- Keeps dust and splashes (IP54) out of a control cabinet at its door.
- Opening, from its lower hinge-side corner in mm: (0, 0), (465, 0), (465, 533), (273, 700), (0, 700), corner radius 10.
- The door is flat sheet of 2 mm, stiffened by a frame of 20 mm square tube that is welded to its back and goes into the opening. The sheet overlaps the opening by 25 all round. Closed, it stands 4 mm off the cabinet's wall.
- Two quarter-turn locks on one side and two hinges on the other pull it in.
- Opened for service over many years, indoors.
- 200 a year.

Foam suits this door because two locks and two hinges can't press a hard rubber evenly over 2.2 m of edge. Closed-cell EPDM doesn't soak up splashes.

The strip is 6 mm thick and is squeezed to the 4 mm gap, a third of its height, which takes up some waviness in the sheet. It is 10 wide and starts 1 mm outside the opening, so it bears on the wall over its full width and stays well within the 25 mm overlap.

It is cut as one closed frame on a steel-rule die, with the slanted corner included. That leaves no joints to leak, as a strip cut and butted at five corners would have. It is glued to the door, where it is out of the way when someone reaches into the cabinet.

CAD program (CadQuery, mm):

```python
"""Door gasket, seen from outside the cabinet with y up. The opening's lower hinge-side corner is at (250, 180); the face at z = 6 is glued to the door."""

import math
import cadquery as cq

BASE_TOP = 120
CAB_REAR = 775
CAB_TOP = 940
SLOPE_X, SLOPE = 545, 41
SLOPE_Z = CAB_TOP - (CAB_REAR - SLOPE_X) * math.tan(math.radians(SLOPE))
DOOR_X = 225
DOOR_INSET = 35
DOOR_LAP = 25
GASKET_FREE = 6


def side_outline(front, by):
    """The cabinet's side wall from this front line to its rear, drawn in by so much all round."""
    return (
        cq.Workplane("XY")
        .polyline([(front, BASE_TOP), (CAB_REAR, BASE_TOP), (CAB_REAR, SLOPE_Z), (SLOPE_X, CAB_TOP), (front, CAB_TOP)])
        .close()
        .offset2D(-by, "intersection")
    )


def door_outline(by):
    return side_outline(DOOR_X - DOOR_INSET, DOOR_INSET + by)


opening = door_outline(DOOR_LAP - 1).extrude(GASKET_FREE).edges("|Z").fillet(8)
gasket = door_outline(DOOR_LAP - 11).extrude(GASKET_FREE).edges("|Z").fillet(16).cut(opening)

result = gasket
```
